Needed is the 37-tooth, module 0.5 gear that turns a toy's upright drive shaft at 550 rpm, driven by a 9-tooth PA6 pinion 11.5 mm away, whose teeth are shifted outward by 0.4 modules and stand from 0.5 to 5.7 mm above a shoulder on the shaft. The shaft is 2 mm thick and knurled above that 3 mm shoulder; 0.4 mm below the shoulder's face lies the gearbox floor, with a hole of 7.6 mm round the shaft, and from 5.5 mm up another wheel passes within 2.7 mm of the shaft's axis. A stall brings 53 mN m, and when the toy is lifted, shaft and turret hang from this gear.

Hanging the turret from the gear shapes its underside. The hole in the floor is 7.6 mm wide, so the hub starts as a foot 10 mm across, which lands on the floor round the hole after a drop of 0.4 mm. Above, it is 4.8 mm across and stops at 5.2 mm, just under the passing wheel.

The teeth are 2.8 mm wide and start 1 mm up, inside the pinion's length. At a stall they carry 53 / 9.25 = 5.7 N. They are shifted inward by 0.4 modules, which balances the pinion's shift and keeps the 11.5 mm distance.

Acetal runs well on the PA6 pinion and moulds accurately. A recess in the top leaves a rim of about 1.2 mm and a web of 1.4 mm, or 2.4 mm over the foot. The bore of 1.92 mm is pressed over the knurl until the hub meets the shoulder.

The part in FreeCAD (millimetres):

```python
"""Shaft gear. Its wide hub lands on the case's floor when the toy is lifted."""

import math
import FreeCAD as App
import Part
from FreeCAD import Vector

TIGHT_D = 1.92
MODULE, BACKLASH = 0.5, 0.1
SHAFT_TEETH = 37
SPUR_SHIFT = 0.4


def turned(profile):
    """A solid of revolution from points (radius, height along the axis)."""
    points = [Vector(r, 0, h) for r, h in profile]
    face = Part.Face(Part.makePolygon(points + points[:1]))
    return face.revolve(Vector(0, 0, 0), Vector(0, 0, 1), 360)


def bore(d, z0, z1):
    """A shaft's hole with a lead-in at each end."""
    r = d / 2
    return turned([(0, z0 - 0.1), (r + 0.3, z0 - 0.1), (r, z0 + 0.25), (r, z1 - 0.25), (r + 0.3, z1 + 0.1), (0, z1 + 0.1)])


PRESSURE = math.radians(20)


def tooth_angle(teeth, shift, r):
    """Half the angle that a tooth takes at the radius r."""
    pitch = MODULE * teeth / 2
    involute = lambda a: math.tan(a) - a
    return (MODULE * (math.pi / 2 + 2 * shift * math.tan(PRESSURE)) - BACKLASH / 2) / (2 * pitch) + involute(PRESSURE) - involute(math.acos(min(pitch * math.cos(PRESSURE) / r, 1)))


def gear_face(teeth, shift):
    """A spur gear's outline, with a tooth along x; small pinions have shortened tips."""
    pitch = MODULE * teeth / 2
    root, tip = pitch + MODULE * (shift - 1.25), pitch + MODULE * (1 + shift - (0.25 if shift > 0 else 0))
    foot = max(pitch * math.cos(PRESSURE), root + 0.15)
    at = lambda r, a: Vector(r * math.cos(a), r * math.sin(a), 0)
    step = 2 * math.pi / teeth
    half = tooth_angle(teeth, shift, foot)
    edges = []
    for k in range(teeth):
        mid = k * step
        flanks = [[at(r, mid + way * tooth_angle(teeth, shift, r)) for r in (foot, 0.55 * foot + 0.45 * tip, tip)] for way in (-1, 1)]
        edges.append(Part.Arc(*flanks[0]).toShape())
        edges.append(Part.LineSegment(flanks[0][2], flanks[1][2]).toShape())
        edges.append(Part.Arc(*reversed(flanks[1])).toShape())
        edges += Part.makePolygon([flanks[1][0], at(root, mid + half + 0.05 / root), at(root, mid + step - half - 0.05 / root), at(foot, mid + step - half)]).Edges
    return Part.Face(Part.Wire(edges))


gear = gear_face(SHAFT_TEETH, -SPUR_SHIFT).translated(Vector(0, 0, 1)).extrude(Vector(0, 0, 2.8))
gear = gear.cut(turned([(2.35, 3.9), (2.4, 2.4), (7.1, 2.4), (7.2, 3.9)]))
gear = gear.fuse(turned([(0, 0), (4.95, 0), (5, 1.5), (2.45, 1.5), (2.35, 5.2), (0, 5.2)])).removeSplitter()
gear = gear.cut(bore(TIGHT_D, 0, 5.2))

result = gear
Part.show(result)
```
